We need the driven pulley for the base joint of a robot arm, 400 a year. It sits on the lower end of a reducer's hollow input shaft and turns at up to 4,000 rpm.

Datum: the shaft's end face. The shaft is 45 outside and 36 inside, with four M3 threads, 9 deep, on a 40.5 circle at 45°. A cable tube, Ø33, which turns only with the slow joint, comes down through shaft and pulley and must not be touched.

The belt is an HTD 350-5M, 12 wide. The motor's pulley has 32 teeth and two flanges; its teeth run from 2 above the datum to 12 below it. The joint needs a further 1.25:1 here. Peak torque on this pulley is about 9 N m. It is fitted last, from below, into a belt that already hangs on the motor's pulley. The space is dry and closed.

A step of 1.25 from 32 teeth gives 40, so the pulley is 62.5 across its tips. The motor's pulley already guides the belt on both sides. This one therefore has no flanges and can slide into the waiting belt. Its teeth are 14 wide for the 12 mm belt.

It is turned from 6061-T6, drilled, and the HTD grooves are milled; anodising protects the teeth from wear. A recess, Ø45 and 2 deep, centres it on the outside of the shaft, so the screws only clamp. At 9 N m each of the four M3 passes 9 / (4 × 0.02025) = 111 N, which friction carries.

The bore is 35 and leaves 1 mm all round the cable tube. Between recess and tooth grooves 6.5 mm of metal remains.

The model, in build123d:

```python
"""J1 gear pulley, for the base joint. z = 0 is the face under the screw heads, and z points down in the robot; the shaft's end face lies at z = -12."""

from collections import namedtuple
from math import atan2, cos, degrees, hypot, pi, radians, sin, sqrt
from build123d import *

STOCK = 2  # machining stock
LEAD = 0.5  # lead-in chamfers
PITCH = {3: 0.5, 4: 0.7, 5: 0.8, 6: 1, 8: 1.25, 10: 1.5}
CLEAR = {3: 3.4, 4: 4.5, 5: 5.5, 6: 6.6, 8: 9, 10: 11}
NICK = 0.8  # depth of a 90 degree index line
Bolts = namedtuple("Bolts", "circle count size start", defaults=[0])
Hat = namedtuple("Hat", "outer flange body length flange_bolts face_bolts pilot shaft bore reach")
J1_GEAR = Hat(142, 25, 122, 45, Bolts(132, 12, 5, 15), Bolts(100, 12, 5, 15), 70, 45, 36, 18)
J4_GEAR = Hat(90, 22, 70, 42, Bolts(84, 12, 3, 15), Bolts(62, 12, 3, 15), 46, 30, 21, 19)
Tooth = namedtuple("Tooth", "pitch pitch_line groove depth tip back")  # groove: across its round bottom; tip: the radius where it opens
HTD_5M, HTD_3M, FLARE = Tooth(5, 0.57, 3.2, 2.2, 0.45, 1.5), Tooth(3, 0.38, 1.9, 1.28, 0.25, 1.1), 6
Pulley = namedtuple("Pulley", "tooth teeth width bore flanged", defaults=[False])  # one of each pair has both flanges; the other slides into the belt
PULLEYS = {"J1 motor": Pulley(HTD_5M, 32, 14, 19, True), "J1 gear": Pulley(HTD_5M, 40, 14, 35), "J3 motor": Pulley(HTD_5M, 20, 10, 14), "J3 gear": Pulley(HTD_5M, 25, 10, 14, True),
           "J4 motor": Pulley(HTD_3M, 30, 7, 8, True), "J4 gear": Pulley(HTD_3M, 48, 7, 20), "J5 motor": Pulley(HTD_3M, 30, 7, 8, True), "J5 gear": Pulley(HTD_3M, 24, 7, 10)}
PULLEY_RECESS = 2
ADD, CUT, KEEP = Mode.ADD, Mode.SUBTRACT, Mode.INTERSECT
ON_FLOOR = (Align.CENTER, Align.CENTER, Align.MIN)
ORIGIN = Location()


def ring(place, diameter, count, start=0, z=0):
    """Places on a bolt circle."""
    return [place * Rot(0, 0, start + 360 * k / count) * Pos(diameter / 2, 0, z) for k in range(count)]


def bolt_circle(place, bolts, z=0):
    return ring(place, bolts.circle, bolts.count, bolts.start, z)


def disc(places, diameter, z0, z1, mode=ADD):
    """A round boss or hole from z0 to z1 at each place."""
    with Locations(*[p * Pos(0, 0, z0) for p in (places if isinstance(places, list) else [places])]):
        Cylinder(diameter / 2, z1 - z0, align=ON_FLOOR, mode=mode)


def block(xs, ys, zs, mode=ADD, place=ORIGIN):
    with Locations(place * Pos(sum(xs) / 2, sum(ys) / 2, sum(zs) / 2)):
        Box(abs(xs[1] - xs[0]), abs(ys[1] - ys[0]), abs(zs[1] - zs[0]), mode=mode)


def path(points):
    """A closed sketch. A corner is (u, v); ("arc", u, v) is a point that the way to the next corner bends through."""
    edges, last, through = [], points[0], None
    for point in [*points[1:], points[0]]:
        if point[0] == "arc":
            through = point[1:]
            continue
        edges.append(Edge.make_three_point_arc(last, through, point) if through else Edge.make_line(last, point))
        last, through = point, None
    return Face(Wire(edges))


def turn(profile, mode=ADD, place=ORIGIN):
    """Revolves (radius, height) points about the place's z axis."""
    revolve(place * (Plane.XZ * path(profile)), Axis(place.position, Plane(place).z_dir), mode=mode)


def polar(radius, angle, u=0, v=0):
    return (u + radius * cos(radians(angle)), v + radius * sin(radians(angle)))


def pocket_shape(width, length=20):
    """Round at the screw, open toward +x."""
    return path([(0, width / 2), ("arc", -width / 2, 0), (0, -width / 2), (length, -width / 2), (length, width / 2)])


Flat = namedtuple("Flat", "note place xs ys depth walls", defaults=[""])  # a face at z = 0; walls: the limits that stand, as "x0 y1"
Seat = namedtuple("Seat", "note place d depth raw kind island", defaults=["", 0])  # a round recess over z = 0, round a cored hole; kind: "fit", "bore" (a fit, through), "through" or "back"
Holes = namedtuple("Holes", "note places d depth kind", defaults=["through"])  # down from z = 0; kind: "through", "ream", "blind", "sink", "tap" or "tap through"
Pockets = namedtuple("Pockets", "note places width depth")  # round a screw's head, open to the rim
Slot = namedtuple("Slot", "note place length width depth radius", defaults=[0])  # down from z = 0, along x; with a radius it runs round z, and its length is an angle
Flank = namedtuple("Flank", "note place length depth")  # an upright face along x, down from z = 0; its stock lies on +y
Nick = namedtuple("Nick", "note place length")  # an index line along x, open at both ends


def drilled_depth(holes):
    return holes.depth + 3 * PITCH[holes.d]


def slot_shape(slot):
    half, r, end = slot.width / 2, slot.radius, slot.length
    if not r:
        return path([(0, half), ("arc", -half, 0), (0, -half), (end, -half), ("arc", end + half, 0), (end, half)])
    return path([(r - half, 0), ("arc", r, -half), (r + half, 0), ("arc", *polar(r + half, end / 2)), polar(r + half, end), ("arc", *polar(half, end + 90, *polar(r, end))), polar(r - half, end), ("arc", *polar(r - half, end / 2))])


def machine(cuts):
    """Cuts the features from the piece that is being built."""
    for cut in cuts:
        if isinstance(cut, Flat):
            block(cut.xs, cut.ys, (0, cut.depth), CUT, cut.place)
        elif isinstance(cut, Seat):
            r, below = cut.d / 2, -STOCK * (cut.kind in ("bore", "through"))
            mouth = [(r, cut.depth - LEAD), (r + LEAD + 0.2, cut.depth + 0.2)] if cut.kind in ("fit", "bore") else [(r, cut.depth)]
            turn([(cut.island / 2, below), (r, below), *mouth, (cut.island / 2, mouth[-1][1])], CUT, cut.place)
        elif isinstance(cut, Pockets):
            extrude([p * pocket_shape(cut.width) for p in cut.places], cut.depth, dir=Plane(cut.places[0]).z_dir, mode=CUT)
        elif isinstance(cut, Slot):
            extrude(cut.place * Pos(0, 0, 1) * slot_shape(cut), cut.depth + 1, dir=-Plane(cut.place).z_dir, mode=CUT)
        elif isinstance(cut, Flank):
            block((-cut.length / 2, cut.length / 2), (0, STOCK + 1), (-cut.depth, STOCK + 1), CUT, cut.place)
        elif isinstance(cut, Nick):
            extrude(cut.place * (Plane.YZ * path([(0, -NICK), (NICK + 1, 1), (-NICK - 1, 1)])), cut.length, dir=Plane(cut.place).x_dir, mode=CUT)
        else:
            disc(cut.places, cut.d, -cut.depth - 2 * (cut.kind in ("through", "ream", "tap through")), 1, CUT)
            if cut.kind == "tap":
                disc(cut.places, cut.d - PITCH[cut.d], -drilled_depth(cut), 0, CUT)


def clearance(note, place, bolts, depth):
    return Holes(note, bolt_circle(place, bolts), CLEAR[bolts.size], depth)


def chamfered(points, corners, size=LEAD):
    """A profile with the corners of these numbers broken."""
    out = []
    for k, p in enumerate(points):
        toward = lambda q: tuple(a + (b - a) * size / hypot(q[0] - p[0], q[1] - p[1]) for a, b in zip(p, q))
        out += [toward(points[k - 1]), toward(points[(k + 1) % len(points)])] if k in corners else [p]
    return out


HOLLOW_INPUTS = {"J1 gear": J1_GEAR, "J4 gear": J4_GEAR}


def tip_radius(pulley):
    return round(pulley.teeth * pulley.tooth.pitch / pi / 2 - pulley.tooth.pitch_line, 2)


def input_bolts(gear):
    return Bolts((gear.shaft + gear.bore) / 2, 4, 3, 45)


def groove_flank(pulley, offset=0):
    """Half a groove on +x, from its floor: the round bottom, a flaring flank, the round tip. With an offset, the path of a cutter of that radius."""
    tooth, outside = pulley.tooth, tip_radius(pulley)
    floor, bottom = tooth.groove / 2, outside - tooth.depth + tooth.groove / 2
    u, v = polar(floor + tooth.tip, 90 + FLARE, bottom)
    ahead = u * cos(radians(FLARE)) + v * sin(radians(FLARE))
    centre = polar(sqrt(ahead ** 2 - u ** 2 - v ** 2 + (outside - tooth.tip) ** 2) - ahead, FLARE, u, v)
    out, tip = degrees(atan2(centre[1], centre[0])), tooth.tip + offset
    return [("arc", bottom - floor + offset, 0), polar(floor - offset, 90 + FLARE, bottom), polar(tip, FLARE - 90, *centre), ("arc", *polar(tip, (FLARE - 90 + out) / 2, *centre)), polar(tip, out, *centre)]


def toothed_outline(pulley):
    flank, pitch = groove_flank(pulley), 360 / pulley.teeth
    tooth = [*[(*p[:-1], -p[-1]) for p in flank[:0:-1]], *flank, ("arc", *polar(tip_radius(pulley), pitch / 2))]
    return path([(*p[:-2], *polar(hypot(*p[-2:]), degrees(atan2(p[-1], p[-2])) + k * pitch)) for k in range(pulley.teeth) for p in tooth])


def hollow_pulley_profile(name):
    """The blank, from z = 0 down; its recess sits on the gear's input shaft."""
    pulley, shaft = PULLEYS[name], HOLLOW_INPUTS[name].shaft / 2
    bore, recess = pulley.bore / 2, PULLEY_RECESS - pulley.width
    return chamfered([(bore, recess), (shaft, recess), (shaft, -pulley.width), (tip_radius(pulley), -pulley.width), (tip_radius(pulley), 0), (bore, 0)], (2,), 0.3)


def hollow_pulley_cuts(name):
    return [clearance("screws", ORIGIN, input_bolts(HOLLOW_INPUTS[name]), PULLEYS[name].width - PULLEY_RECESS)]


name = "J1 gear"

pulley = PULLEYS[name]
with BuildPart() as wheel:
    extrude(toothed_outline(pulley), pulley.width, dir=(0, 0, -1))
    turn([(r + (r == tip_radius(pulley)), z) for r, z in hollow_pulley_profile(name)], KEEP)
    machine(hollow_pulley_cuts(name))

result = wheel.part
```
